Design the bottom of the chamber in which a robot turns disinfectant into fog. It stands on a steel shelf that is flat over a width of 223 mm. Coordinates are from the chamber's axis, y forward.

A round plastic pipe, 200 mm outside, stands on it as the wall and must be tight for good. A 20 mm standpipe passes through at (0, -72), also tight. In the middle sits a 104 × 88 mm ultrasonic atomiser, weighing 0.95 kg, with two M3 screws at x = ±60 that reach 7 mm below its foot. Four M5 rods on a 184 mm square hold the chamber down and draw its lid on.

The liquid stands 62 mm deep: dilute hydrogen peroxide or hypochlorous acid. Electronics lie below, so no screw may open a way through. Yearly need: 200.

A leak here would end on the boards, so every joint is either cemented or blind. PVC cements well to PVC pipe and stands the liquid. I mill the floor from 15 mm plate with all its features on one side, so one set-up does it.

The plate is 220 mm square with 18 mm corners. It fits the shelf's flat and puts the four 5.5 mm rod holes outside the wall, in the dry. A round pocket, 3 mm deep and 200.6 mm across, centres the pipe and leaves room for cement and for the pipe's tolerance. The standpipe's hole is 20.3 mm, cemented over the remaining 12 mm.

The atomiser's M3 threads are 8 mm deep, and their core holes end at 9 mm. That leaves 3 mm of solid plastic below them.

The model, in OpenSCAD:

```openscad
// Chamber floor.

$fn = 96;

SIDES = [1, -1];
CLEARANCE_5 = 5.5;  // ISO 273 medium
GLUE_PLAY = 0.3;
PITCH_3 = 0.5;
CHAMBER_D = 200;
PLATE_W = 220;
PLATE_T = 15;
PLATE_R = 18;
PLATE_SEAT = 3;
TIE_PITCH = 184;
ATOMISER_SCREWS = 120;
OVERFLOW = [0, -72];
OVERFLOW_D = 20;

SEAT_D = CHAMBER_D + 2 * GLUE_PLAY;
PLATE_TAP = 8;
TIES = [for (i = SIDES, j = SIDES) [i, j] * TIE_PITCH / 2];
ATOMISER_HOLES = [for (side = SIDES) [side * ATOMISER_SCREWS / 2, 0]];

eps = 0.01;

// A blind tapped hole down from z = 0, with its core drilled two pitches further.
module tapped(d, pitch, depth) {
    translate([0, 0, -depth])
        cylinder(d = d, h = depth + eps);
    translate([0, 0, -depth - 2 * pitch])
        cylinder(d = d - pitch, h = depth + 2 * pitch);
}

module bore(d, depth, above = 1) {
    translate([0, 0, -depth])
        cylinder(d = d, h = depth + above, $fn = 360);
}

module plate_outline() {
    offset(r = PLATE_R)
        square(PLATE_W - 2 * PLATE_R, center = true);
}

module holes(d, places) {
    for (place = places)
        translate(place)
            circle(d = d);
}

// Floor, with the seat for the wall upward.
module chamber_floor() {
    difference() {
        linear_extrude(PLATE_T)
            difference() {
                plate_outline();
                holes(CLEARANCE_5, TIES);
                holes(OVERFLOW_D + GLUE_PLAY, [OVERFLOW]);
            }
        translate([0, 0, PLATE_T])
            bore(SEAT_D, PLATE_SEAT);
        for (place = ATOMISER_HOLES)
            translate([place.x, place.y, PLATE_T - PLATE_SEAT])
                tapped(3, PITCH_3, PLATE_TAP);
    }
}

chamber_floor();
```
